The roof of a rack server is in two pieces: a fixed front plate and a cover that slides back 8 mm before it lifts off. Something must carry the cover's front edge, shut or slid back.

Measured from the middle of the front plate's rear edge, at its underside (y to the rear, mm):
- The cover weighs about 2 kg; half of that, 10 N, rests here. Its underside is level with the front plate's.
- Its front edge lies at y 0.6 when shut and 8.6 when slid back.
- Its air holes start at y 12.8 and must stay clear.
- Five 3 mm rivets come down through the front plate, heads flush on top, at y -13, x -206, -99.5, 7, 113.5 and 206.
- Room: y from -25, x within ±214, and 2.3 mm downwards.
- 4,000 a year.

A flat strip is enough here. It is 1.0 mm galvanised steel, 422 x 29 mm, cut on a turret punch with no bends.

It runs from y -18 to y 11. The rear end is set by the cover's travel: at 8.6 mm back the edge still lies on the strip, by 2.4 mm, and the air holes stay 1.8 mm clear. A strip that ended at y 9 would leave the edge 0.4 mm, which is too little: the errors of the punched and riveted sheets between the strip and the cover's stop can add up to more than 0.5 mm, and then the edge drops off and butts against the strip when the cover is pushed shut. The front end leaves 5 mm of sheet ahead of the rivets' centres.

The strip hangs from its rivets, as the front plate lies above it. Their line is 24 mm from the tip. With 10 N at that tip the bending stress is 10 x 24 / ((422 - 5 x 3.1) x 1² / 6) = 3.5 MPa, so thickness is not in question. I keep the sheet of the plate above it.

The five holes are plain, 3.1 mm, because the rivets' heads sink into the front plate.

CAD program (FreeCAD, mm):

```python
"""Ledge. It carries the cover's front edge.

Origin: middle of the server's width, at the face of its front trays and at its underside; y to the rear, z up.
The middle of the front plate's rear edge, at its underside, is at (0, 198, 175.5).
"""

import FreeCAD as App
import Part
from FreeCAD import Vector

HEIGHT = 176.5
T = 1.0
ROOF = HEIGHT - T
LEDGE_Y = (180, 209)
LEDGE_RIVET_Y = 185
RIVET = (4.4, 3.1)
COLUMNS = 4
BAY_W = 106.5
WALL_RIVET_X = 7

WALLS = [((i - COLUMNS / 2) * BAY_W, 1 if i < COLUMNS else -1) for i in range(COLUMNS + 1)]  # x of the drive cage's walls below, and the side of each on which its rivet lies
LEDGE_SEATS = [(x + s * WALL_RIVET_X, LEDGE_RIVET_Y) for x, s in WALLS]

ledge = Part.makeBox(2 * 211, LEDGE_Y[1] - LEDGE_Y[0], T, Vector(-211, LEDGE_Y[0], ROOF - T))
ledge = ledge.cut([Part.makeCylinder(RIVET[1] / 2, T + 2, Vector(x, y, ROOF - T - 1)) for x, y in LEDGE_SEATS])

result = ledge
Part.show(result)
```
